This part holds a magnetic spring beside the housing of a lift module. The spring is a smooth steel tube, 37 mm across, that pulls with 60 N along its axis. It must be possible to slide it to a gauge and then fix it, without marking the tube.

Take the spring's axis and the housing's rear face as datum. The housing's side is a flat face 25 mm from the axis. It offers two M5 threads with 7 mm centring sleeves, 52.5 and 87.5 ahead of the rear face and 35.5 above the axis. The housing's top, 42 above the axis, may be bolted to a flat surface, so nothing may rise past it. A cap on the spring begins 119 ahead of the rear face. The screws must be reachable from the outer side.

A tube that is set by a gauge wants a grip that closes evenly, so this is a slit clamp: a block 60 long, 50 wide and 64.5 high, bored to 37 H7. Above the bore a slit 5 mm wide parts it into two jaws. Two M5 screws at 2.6 Nm pull them together with about 5.2 kN. Friction of 0.1 on that alone holds 520 N against the spring's 60 N.

The housing's front thread lies beyond the 60 mm block. A bar 19.5 high therefore runs on from the inner jaw to 100 mm, so only the inner jaw is bolted down. The outer one is free to close, and tightening it doesn't shift the mounting. The rear mounting screw is reached through a hole in the outer jaw.

The top lies 0.5 below the housing's, at 41.5 above the axis. Flush with it would be too close. Both tops would lie 6.5 above the mounting holes, so with ±0.2 on each the clamp could stand 0.4 proud and hold the housing off its flat surface. The 0.5 takes that up with 0.1 to spare. The part is milled from 6061-T6, and the slit is cut last, so the bore is made in a stiff block.

The model, in CadQuery:

```python
"""Spring clamp."""

import cadquery as cq

CLEARANCE = {4: 4.5, 5: 5.5, 6: 6.6}
FINE_EDGE = 0.3
LEAD_IN = 0.7
GRID = 35  # between the housing's two M5 threads, each under a 7 H7 seat for a centring sleeve
SLEEVE_D = 7
SLEEVE_SEAT = 1.6
BLOCK_L, BLOCK_W, HALF_H = 140, 60, 24
BORE_D = 37
SPRING_Y = -55
SPRING_DROP = 18
TOP_GAP = 0.5  # keeps the clamp below the housing's top, which may be bolted to a flat surface
CLAMP_L, CLAMP_H, SLIT_W, BAR_L, BAR_H = 60, 64.5, 5, 100, 19.5
PINCH_X, PINCH_DROP, PINCH_SEAT_D, PINCH_SEAT = (18, 39), 7, 10, 5.5
BAR_SEAT_D, BAR_SEAT = 9.5, 8.5
GRID_PAIR = [-GRID / 2, GRID / 2]
CLAMP_SIDE = -SPRING_Y - BLOCK_W / 2  # from the spring's axis to the block's side
CLAMP_TOP = HALF_H + SPRING_DROP - TOP_GAP
BAR_SCREWS = [(BLOCK_L / 2 + x, SPRING_DROP + GRID / 2) for x in GRID_PAIR]
PINCHES = [(x, CLAMP_TOP - PINCH_DROP) for x in PINCH_X]

jaw, mouth = CLAMP_SIDE - SLIT_W / 2, BORE_D + 2 * LEAD_IN

# runs on from the inner jaw
bar = (
    cq.Workplane("XY", origin=(CLAMP_L / 2, CLAMP_SIDE - jaw, CLAMP_TOP - BAR_H))
    .box(BAR_L - CLAMP_L / 2, jaw, BAR_H, centered=False)
    .edges(">X or (>Y and >Z)")
    .chamfer(FINE_EDGE)
)
slit = cq.Workplane("XY").box(CLAMP_L, SLIT_W, CLAMP_TOP, centered=(False, True, False))
spring_bore = (
    cq.Workplane("XY")
    .polyline([
        (0, 0),
        (0, mouth / 2),
        (LEAD_IN, BORE_D / 2),
        (CLAMP_L - LEAD_IN, BORE_D / 2),
        (CLAMP_L, mouth / 2),
        (CLAMP_L, 0),
    ])
    .close()
    .revolve(360, (0, 0, 0), (1, 0, 0))
)

clamp = (
    cq.Workplane("XY", origin=(0, 0, CLAMP_TOP - CLAMP_H))
    .box(CLAMP_L, 2 * CLAMP_SIDE, CLAMP_H, centered=(False, True, False))
    .edges()
    .chamfer(FINE_EDGE)
    .union(bar)
    .cut(slit)
    .cut(spring_bore)
)

clamp = (
    clamp.copyWorkplane(cq.Workplane("XZ", origin=(0, -CLAMP_SIDE, 0)))
    .pushPoints(PINCHES)
    .cboreHole(CLEARANCE[5], PINCH_SEAT_D, PINCH_SEAT, depth=CLAMP_SIDE)
    .pushPoints(PINCHES)
    .hole(5)  # M5 through the inner jaw
    .pushPoints(BAR_SCREWS)  # the rear one is reached through the outer jaw
    .cboreHole(CLEARANCE[5], BAR_SEAT_D, jaw + SLIT_W + BAR_SEAT)
)

clamp = (
    clamp.copyWorkplane(cq.Workplane("XZ", origin=(0, CLAMP_SIDE, 0)))
    .pushPoints(BAR_SCREWS)
    .circle(SLEEVE_D / 2)
    .cutBlind(SLEEVE_SEAT)
)

result = clamp
```
